The upper run of a rubber track sags between sprocket and idler, and we want something replaceable for it to slide on.

It sits on the top edge of a steel plate 10 mm thick. That edge is level and flat for 140 mm, with two M5 threads 58 mm each side of its middle, 12 mm deep. When taut, the track's inner face passes 8.2 mm above the edge at the front end of the flat and 11.8 mm above it at the rear end. Two rows of guide lugs run along with it, 28 mm apart at their roots, centred on the plate. Between the rows, the face has pockets for the sprocket's teeth: 26 mm wide, 43 mm long and 19 mm deep, one every 72 mm.

The load is the hanging rubber, about 80 N. The track moves at up to 0.9 m/s, wet and gritty. Depots replace the part with a hand tool. 300 a year.

Wet rubber has to slide on this, so I take polyethylene: it is slippery, ignores water and wears before the track does. It is a plain strip, sawn to length and drilled, with no mould to pay for.

The length is the full 140 mm of flat edge. At 20 mm wide it keeps 4 mm from the guide lugs on either side and overhangs the 10 mm steel edge, so the rubber can't touch steel. At 8 mm thick it stays 0.3 mm under the taut track where the front bevel ends, and takes its weight as soon as it sags.

Two M5 countersunk screws hold it. The countersinks are opened to 13.2 mm, so the heads lie 1 mm below the surface; that is the wear allowed before a head meets the track. About 4 mm of plastic remains under each cone.

Square ends won't do. The strip is narrower than the track's pockets, 20 mm against 26 mm, so where a slack track hangs below the strip's end, the edge of a pocket can catch on a square one. So the top edge at both ends has a 5 mm bevel at 45°, which lifts a pocket's edge that hangs up to 5 mm below the strip's top. The saw can cut it, and it stops 0.4 mm short of the countersinks.

The model, in build123d:

```python
"""Skid."""

from build123d import *

BOTH = (-1, 1)
UP_FROM = (Align.CENTER, Align.CENTER, Align.MIN)
CLEAR = {3: 3.4, 4: 4.5, 5: 5.5, 6: 6.6, 8: 9, 10: 11, 12: 13.5, 16: 17.5, 20: 22}  # ISO 273 clearance holes
SUNK_HEAD = 2.24  # ISO 10642 head over thread
SKID_X, SKID_L, SKID_W, SKID_T, SKID_SCREWS = 90, 140, 20, 8, 116  # polyethylene strip under the upper run
SKID_BEVEL = 5  # at both ends, so that the pockets of a slack track don't catch
SKID_HOLES = [SKID_X + way * SKID_SCREWS / 2 for way in BOTH]
SKID_SINK_D = SUNK_HEAD * 5 + 2

with BuildPart() as skid:
    Box(SKID_L, SKID_W, SKID_T, align=UP_FROM)
    chamfer(skid.edges().filter_by(Axis.Y).group_by(Axis.Z)[-1], SKID_BEVEL)
    with Locations(*[(x - SKID_X, 0, SKID_T) for x in SKID_HOLES]):
        CounterSinkHole(CLEAR[5] / 2, SKID_SINK_D / 2, counter_sink_angle=90)

result = skid.part
```
